- An upright stands on each leg of a gait trainer's base. This part ties its foot to the leg, one on each flank; 120 a year.
- Leg: flat top, 80 mm wide. Upright: 50 mm wide and 40 mm deep, centred on the leg, leaning 27° forward.
- The upright's end is cut square, so only its front edge touches the leg. Take that edge as zero; the rear edge hangs 18 mm above the leg, 36 mm further back.
- Load: 0.6 kN in any horizontal direction, up to 0.75 m above the leg, when a patient leans on a hand rail.
- A lead runs down inside the upright into the leg.
- Covers close round the joint. They leave 50 mm in front and 125 mm behind at the leg's top; 110 mm up, 55 mm in front and 40 mm behind. Sideways there are 40 mm from the leg's centre.

Because the upright touches the leg along one edge only, the plates at its flanks have to carry the whole joint. They also leave its inside free for the lead.

I cut them by laser from 4 mm S235. The foot is 89 mm long and runs well behind the upright, where the gap is. The worst moment is 0.6 kN x 0.75 m = 450 N m. Fore and aft, two plates of 4 x 89 mm see about 43 MPa at the leg. Sideways they work as a couple 54 mm apart, 8.3 kN in each, or 23 MPa.

The plate climbs about 105 mm along the upright and narrows to 24 mm there. That leaves 8 mm of the upright's 40 mm flank on each side for a fillet weld. At the foot, 11 mm of leg remain outside each plate for the same reason. The blank is flat and has no handed face, so one piece serves all four places.

CAD program (CadQuery, mm):

```python
"""Gusset. x = 0 in the middle of its thickness, y to the rear, z up; the leg's top lies at z = 175, and the upright's front edge touches it at y = -27.5."""

import math
import cadquery as cq


def sin(a):
    return math.sin(math.radians(a))


def cos(a):
    return math.cos(math.radians(a))


LEG_Z = 155
LEG_TUBE = (80, 40, 2)  # width, height and wall of the leg
LEG_OVER = LEG_Z + LEG_TUBE[1] / 2
UPRIGHT_TUBE = (50, 40, 2)
LEAN = 27
KNEE, KNEE_R = (-200, 822), 120  # centre and radius of the upright's bend
KNEE_IN = (KNEE[0] - KNEE_R * cos(LEAN), KNEE[1] - KNEE_R * sin(LEAN))
UPRIGHT_L = (KNEE_IN[1] - LEG_OVER - UPRIGHT_TUBE[1] / 2 * sin(LEAN)) / cos(LEAN)
GUSSET_T = 4


def on_upright(down, out=0):
    """y and z of a point that far down the upright from its bend, and that far in front of its centre line."""
    return KNEE_IN[0] + down * sin(LEAN) - out * cos(LEAN), KNEE_IN[1] - down * cos(LEAN) - out * sin(LEAN)


gusset = (
    cq.Workplane("YZ")
    .polyline([
        (-34, LEG_OVER),
        (55, LEG_OVER),
        (55, LEG_OVER + 10),
        on_upright(UPRIGHT_L - 105, -12),
        on_upright(UPRIGHT_L - 105, 12),
        (-34, LEG_OVER + 30),
    ])
    .close()
    .extrude(GUSSET_T / 2, both=True)
    .edges("|X")
    .filter(lambda e: e.Center().z > LEG_OVER + 40)  # the two corners at the upper end
    .fillet(4)
)

result = gusset
```
